This part closes the wheel opening of a worm gear reducer's housing and carries one output bearing with its seal. Measured along the output axis from the wheel's middle, the housing has a 92 H7 opening with its joint face at 30 mm, in a recess whose nearest walls are 52.5 mm from the axis; the 40 × 68 × 15 bearing starts at 22 mm and needs 0.1 mm of end float, the 40 × 62 × 7 seal ends at 45 mm, and customers' machines bolt to a face at 43.5 mm with a 70 h8 spigot and four M8 threads on 85 mm at 45°. The bearing pushes with up to 5,700 N sideways and 470 N outwards, oil at 95 °C and 0.35 bar must stay in, and 20,000 are needed a year.

The cover has to hold a bearing true to the housing, seal oil and offer a machine face. At 20,000 a year I die cast it in A380 with one pull, then turn it.

- **Spigot.** It fills the 92 mm opening from 30 back to 22 mm. The bearing's middle is at 29.5 mm, so its load enters the housing beside the joint face, with little tilt.
- **Bearing stop.** A shoulder at 37.1 mm leaves the bearing, which ends at 37, its 0.1 mm of float.
- **Sealing.** An O-ring groove in the spigot squeezes a 2 mm cord by about a quarter.
- **Screws.** Eight M5 screws on 101 mm fit inside the recess, as their lugs reach 51.7 mm towards its walls. Thrust and oil pressure together are about 700 N, under 90 N a screw. The heads sit on bare spot faces.
- **Outer face.** Pockets between the spigot's ring and the scalloped wall save metal; bosses remain round the M8 threads.

The model, in CadQuery:

```python
"""Side cover."""

import cadquery as cq
from math import radians, tan

HALF = 60
STOCK, DRAFT, DRILL_POINT = 0.5, 1.5, 140
STAR_FACE, SPIGOT_D, SPIGOT_EDGE, HUB_END, SIDE_CIRCLE, SIDE_SINK = 43.5, 69.98, 0.3, 46, 85, 9
STAR_R, STAR_POINTS, STAR_WALL, STAR_RING_R, STAR_EAR_W, VALLEY_R, VALLEY_AT = 50, 8, 2.7, 37, 14, 17.5, 60
SIDE_TAP = (8, 1.25, 10, 12)
OUT_BEARING = (40, 68, 15)  # 6008
OUT_SEAL = (40, 62, 7)
GLAND_DEPTH = 1.5
GLAND_W = 2.7
GLAND_LAND = 1.8
LEAD_IN = 0.6
SEAL_ANGLE = 30
H7_BORE = 0.015
H7_SHAFT = -0.015
OUT_SEAT_D = OUT_BEARING[1] + H7_BORE  # the outer ring slides in
HUB_SHOULDER = 22
OUT_STOP = HUB_SHOULDER + OUT_BEARING[2]
COVER_STOP = OUT_STOP + 0.1  # the cover seats on its joint face before it can pinch the bearings
COVER_FACE, COVER_T, COVER_R, COVER_SPIGOT, COVER_WALL, COVER_RECESS = 30, 5, 50.7, 92, 4, 6
COVER_SCREWS, COVER_CIRCLE, COVER_LUG_R, COVER_HOLE, COVER_SPOT = 8, 101, 5, 5.5, 10
SCREW_SEAT = COVER_FACE + COVER_T - STOCK


def lean(depth, angle=DRAFT):
    return depth * tan(radians(angle))


def turned(*profile):
    """A solid about z through (radius, z) points."""
    return cq.Workplane("XZ").polyline(profile).close().revolve(360, (0, 0, 0), (0, 1, 0))


def boss(r, root, top):
    """A drafted round along z, of radius r at its top."""
    return turned((0, root), (r + lean(top - root), root), (r, top), (0, top))


def around(solid, radius, count, start):
    """Copies of a solid on a circle about z."""
    places = cq.Workplane("XY").polarArray(radius, start, 360, count)
    return places.eachpoint(lambda place: solid.val().moved(place))


def ease(size=LEAD_IN, angle=SEAL_ANGLE):
    """Length of a lead-in along its axis."""
    return size / tan(radians(angle))


def tapped(d, pitch, depth, drill_depth):
    """A countersunk, tapped blind hole down from z = 0."""
    r, core = d / 2, round(d - pitch + 0.01, 1) / 2
    return turned(
        (0, 0),
        (SIDE_SINK / 2, 0),
        (r, -ease(SIDE_SINK / 2 - r)),
        (r, -depth),
        (core, -depth),
        (core, -drill_depth),
        (0, -drill_depth - lean(core, 90 - DRILL_POINT / 2)),
    )


def seat(d, mouth, floor):
    """A bore along z with a lead-in at its mouth."""
    way = 1 if floor > mouth else -1
    return turned(
        (0, mouth - way),
        (d / 2 + LEAD_IN, mouth - way),
        (d / 2 + LEAD_IN, mouth),
        (d / 2, mouth + way * ease()),
        (d / 2, floor),
        (0, floor),
    )


def star_cells(face, floor, corner=1.2):
    """The drafted pockets between the walls of the star, with rounded corners."""
    level, depth = cq.Workplane("XY", origin=(0, 0, face)), face - floor
    reach = STAR_R + STAR_WALL - corner
    # the pockets less their corner radius, which the offsets below give back
    cores = (
        level.circle(STAR_R - STAR_WALL - corner).extrude(-depth)
        .union(level.center(0, reach / 2).rect(2 * VALLEY_R, reach).extrude(-depth))  # the top point is open
        .cut(level.circle(STAR_RING_R + corner).extrude(-depth))
        .cut(
            level.polarArray(VALLEY_AT, 180 / STAR_POINTS, 360, STAR_POINTS)
            .circle(VALLEY_R + STAR_WALL + corner)
            .extrude(-depth)
        )
        .cut(
            level.polarArray(SIDE_CIRCLE / 2, 45, 360, 4)
            .rect(STAR_R, STAR_EAR_W + 2 * corner)
            .extrude(-depth)
        )
    )
    cells = []
    for outline in cores.faces(">Z").wires().vals():
        mouth = outline.offset2D(corner)[0]
        bottom = outline.offset2D(corner - lean(depth))[0].moved(cq.Location((0, 0, -depth)))
        cells.append(cq.Solid.makeLoft([mouth, bottom], True))
    return cells


def star(root, floor):
    """A side face as cast: spigot, ring and four bosses in a scalloped wall, on a disc between root and floor."""
    face = STAR_FACE + STOCK
    valley = (
        turned((0, floor), (VALLEY_R - lean(face - floor), floor), (VALLEY_R, face), (0, face))
        .faces("<Z").edges().fillet(1)
    )
    body = (
        boss(STAR_R, root, face)
        .union(boss(SPIGOT_D / 2 + STOCK, face, HUB_END + STOCK))
        .cut(around(valley, VALLEY_AT, STAR_POINTS, 180 / STAR_POINTS))
    )
    for cell in star_cells(face, floor):
        body = body.cut(cell)
    return body


def cover_body():
    """The cover's outside as cast; the cored holes for the bearing, the seal and the M8 threads are left solid here."""
    joint, top, end = COVER_FACE - STOCK, COVER_FACE + COVER_T, HUB_SHOULDER - STOCK
    spigot, hub, slope = COVER_SPIGOT / 2 + STOCK, OUT_BEARING[1] / 2 + COVER_WALL, lean(COVER_RECESS, 3)
    inside, floor = spigot - STOCK - COVER_WALL, HUB_SHOULDER + COVER_RECESS
    shrink = lean(top - joint)
    lug = boss(COVER_LUG_R - shrink, joint, top)
    recess = (
        turned((inside, end), (inside - slope, floor), (hub, floor), (hub - slope, end))
        .faces(">Z").edges().fillet(1)
    )
    return (
        boss(COVER_R - shrink, joint, top)
        .union(around(lug, COVER_CIRCLE / 2, COVER_SCREWS, 180 / COVER_SCREWS))
        .union(star(top - 1, top))
        .union(turned((0, joint), (spigot + lean(joint - end), joint), (spigot, end), (0, end)))
        .cut(recess)
    )


# What is machined off the side face: spigot and threads
r, out = SPIGOT_D / 2, STAR_R + 1
side_face = turned(
    (0, HUB_END),
    (r - SPIGOT_EDGE, HUB_END),
    (r, HUB_END - ease(SPIGOT_EDGE)),
    (r, STAR_FACE),
    (out, STAR_FACE),
    (out, HUB_END + 1),
    (0, HUB_END + 1),
)
threads = around(tapped(*SIDE_TAP).translate((0, 0, STAR_FACE)), SIDE_CIRCLE / 2, 4, 45)

# From the joint face to the end of the cover's spigot, with an O-ring groove
r, groove = (COVER_SPIGOT + H7_SHAFT) / 2, COVER_SPIGOT / 2 - GLAND_DEPTH
near, far = HUB_SHOULDER + GLAND_LAND + GLAND_W, HUB_SHOULDER + GLAND_LAND
joint_face = turned(
    (0, 0),
    (HALF, 0),
    (HALF, COVER_FACE),
    (r, COVER_FACE),
    (r, near),
    (groove, near),
    (groove, far),
    (r, far),
    (r, HUB_SHOULDER + LEAD_IN),
    (r - LEAD_IN, HUB_SHOULDER),
    (0, HUB_SHOULDER),
)

result = (
    cover_body()
    .cut(side_face)
    .cut(seat(OUT_SEAL[1], HUB_END, HUB_SHOULDER))
    .cut(seat(OUT_SEAT_D, HUB_SHOULDER, COVER_STOP))
    .cut(joint_face)
    .cut(threads)
    .copyWorkplane(cq.Workplane("XY", origin=(0, 0, HUB_END)))
    .polarArray(COVER_CIRCLE / 2, 180 / COVER_SCREWS, 360, COVER_SCREWS)
    .cboreHole(COVER_HOLE, COVER_SPOT, HUB_END - SCREW_SEAT)
)
```
